Six cables enter a robot's elbow housing through a 60 mm hole. An 8 mm rubber grommet grips and seals them there, squeezed between two identical plates. Design the plate.

- The flat face round the hole is 104 mm across and can be tapped.
- The grommet is 96 mm across. Its cable holes lie at 60° steps, the first at −0.5° from the x axis. They are alternately 11 mm holes at 23.5 mm radius and 7 mm holes at 25.5 mm radius. It is slit from each cable hole to its rim, and has four 6.6 mm screw holes on a 78 mm circle, the first at 45°.
- The cables arrive with their sockets fitted. A socket measures 30 x 31 mm in section and must pass through the plate.
- The rubber has to be squeezed by about 15%, evenly, and the cables must not be cut or pinched.
- Splashed coolant reaches the outer plate.

Each arm has two plates, so 600 are made a year.

The sockets decide the shape. Their diagonal is √(30² + 31²) = 43 mm, so the plate has a 47 mm opening in the middle. Once a socket is through, its two cables move sideways into notches at the edge of that opening. The six notches match the grommet's holes and are 1 mm wider than the cables: 12 and 8 mm. They end 29.5 mm from the middle, still within the 60 mm hole.

Between the notches, tongues of steel reach inward and press the rubber round the outer half of each 11 mm cable and most of each 7 mm one. The plate is 6.35 mm thick, so that it also presses between its screws. Four M6 screws on a 78 mm circle pull it down, with about 8 mm of steel between screw hole and notch.

Alone, the plates miss the even squeeze: they press none of the rubber inside the 47 mm opening, where the inner side of each cable has to seal. The grommet's designer is therefore asked for two steel discs, 46 mm across and 6.35 mm thick, one for the opening of each plate. Their rims are cut away round the cables by the same 12 and 8 mm circles as the notches, so the discs clear the cables by 0.5 mm and press the rubber between them, out to 0.5 mm from the plates. An M6 x 20 screw goes through the outer disc and a new hole in the grommet's middle, and is threaded into the inner disc. That hole is 6 mm, so that the rubber grips the screw and keeps coolant out. The discs are screwed together until they just touch the grommet, before it is pressed on the cables, so the inner one can't drop into the elbow. From there, 1.2 turns of the screw squeeze the rubber from 8 to 6.8 mm, as it is between the plates. Until the gland has these discs, its squeeze stays uneven.

It is a flat outline with no bends or threads, so laser cutting from S235 plate gives the whole outline. It leaves sharp edges, though, only 0.5 mm from the cables, which they could cut. The twelve upright corners where the notches meet the opening are therefore cut to a radius of 0.7 mm, and the edges of the opening and the notches are rounded to 0.5 mm on both faces before painting. The same is asked for the corners and rims of the two discs. The flat steel then begins 1 mm from each cable. Paint protects it from coolant.

CAD program (CadQuery, mm):

```python
"""Elbow gland plate."""

import math
import cadquery as cq

PLATE_THICK = 6.35
M6_CLEAR = 6.6


def polar(radius, angle):
    return radius * math.cos(math.radians(angle)), radius * math.sin(math.radians(angle))


def circle_of(d, count, start=None):
    return [polar(d / 2, (180 / count if start is None else start) + 360 * k / count) for k in range(count)]


INLET_D = 60
ELBOW_GLAND_D = 96
ELBOW_GLAND_SCREWS = circle_of(78, 4)

ELBOW_OPENING = 47
CABLE_EDGE_R = 0.5  # of the edges beside the cables, which laser cutting leaves sharp
CABLE_CORNER_R = 0.7  # of the upright corners between notches and opening: larger, so that the edges' rounding runs on round them
CABLE_D = {(k, power): 11 if power else 7 for k in (3, 4, 5) for power in (True, False)}  # by axis: power and brake, or encoder
NOTCH_RUN = 8


def round_about(cables, d, start):
    """Radius and angle of places along the inside of a circle, clockwise and with even gaps."""
    radii = [(d - CABLE_D[cable]) / 2 for cable in cables]
    spans = [2 * math.degrees(math.asin(CABLE_D[cable] / 2 / r)) for cable, r in zip(cables, radii)]
    gap = (360 - sum(spans)) / len(cables)
    return {cable: (r, start - sum(spans[:k]) - spans[k] / 2 - k * gap) for k, (cable, r) in enumerate(zip(cables, radii))}


IN_ELBOW = round_about(list(CABLE_D), INLET_D - 2, 13)


def from_middle(edge):
    """Distance of an edge's midpoint from the plate's axis."""
    at = edge.positionAt(0.5)
    return math.hypot(at.x, at.y)


plate = (
    cq.Workplane("XY")
    .circle(ELBOW_GLAND_D / 2)
    .circle(ELBOW_OPENING / 2)
    .pushPoints(ELBOW_GLAND_SCREWS)
    .circle(M6_CLEAR / 2)
    .extrude(PLATE_THICK)
)

# notches for the cables, open toward the middle
for cable, (radius, angle) in IN_ELBOW.items():
    wide = CABLE_D[cable] + 1
    notch = (
        cq.Workplane("XY")
        .center(*polar(radius - NOTCH_RUN / 2, angle))
        .slot2D(NOTCH_RUN + wide, wide, angle)
        .extrude(PLATE_THICK)
    )
    plate = plate.cut(notch)

# the upright corners where the notches meet the opening
plate = plate.edges("|Z").filter(lambda e: from_middle(e) < ELBOW_OPENING / 2 + 0.1).fillet(CABLE_CORNER_R)
# then the opening and its notches, on both faces
plate = plate.faces("|Z").edges().filter(lambda e: from_middle(e) < INLET_D / 2).fillet(CABLE_EDGE_R)

result = plate
```
